The drive of a tape cartridge holds the reel on its spindle by a magnet. Give the magnet something to pull on.

Datum: the hub's flat underside, on the reel axis. The hub is plastic, moulded against your part, and is fed with plastic through your centre; keep a Ø5 mm passage. The hub's drive teeth begin at Ø30 mm. The spindle's teeth mesh 1 mm below the datum, so stay above that. Grooves on top thin the hub's floor along 0°, 120° and 240°; any fixing belongs between them.

The running teeth push the reel off with 1.6 N, and your part must pass the magnet's pull to the hub. Its face must be flat, with nothing proud of it. Air is at 10 to 80% humidity. One million a year.

The steel must be magnetic and must not rust in humid air, which points to ferritic stainless 430. An austenitic grade would hardly feel the magnet.

A flat disc suits a progressive die: bore, countersunk holes, then the blank, tumbled to take off the burrs. At Ø29 mm it leaves 0.5 mm to the drive teeth all round. At 0.8 mm thick it stays above the plane where the spindle's teeth mesh.

Three Ø2.5 mm holes lie at 9.5 mm radius, at 60°, 180° and 300°, under the full floor of the hub. They open to Ø3.4 mm on the magnet's side. The hub's plastic fills them as flush rivets whose heads can't pull through. Together they have 3 × π × 1.25² = 14.7 mm² of section, so 1.6 N means about 0.1 MPa.

The part in FreeCAD (millimetres):

```python
"""Reel plate."""

import math

import FreeCAD as App
import Part
from FreeCAD import Vector

PLATE_D = 29
PLATE_T = 0.8
PLATE_BORE = 5
RIVETS_R, RIVET_D, RIVET_HEAD_D = 9.5, 2.5, 3.4  # moulded through the reel plate, flush for the magnet

# Drawn down by the spindle's magnet
bottom = Vector(0, 0, -PLATE_T)
plate = Part.makeCylinder(PLATE_D / 2, PLATE_T, bottom)
plate = plate.cut(Part.makeCylinder(PLATE_BORE / 2, PLATE_T, bottom))

# Countersunk holes for three rivets of the hub's own plastic
for angle in (60, 180, 300):
    a = math.radians(angle)
    pos = Vector(RIVETS_R * math.cos(a), RIVETS_R * math.sin(a), -PLATE_T)
    plate = plate.cut(Part.makeCylinder(RIVET_D / 2, PLATE_T, pos))
    # 90 degree countersink, as deep as its radius
    plate = plate.cut(Part.makeCone(RIVET_HEAD_D / 2, 0, RIVET_HEAD_D / 2, pos))

result = plate
Part.show(result)
```
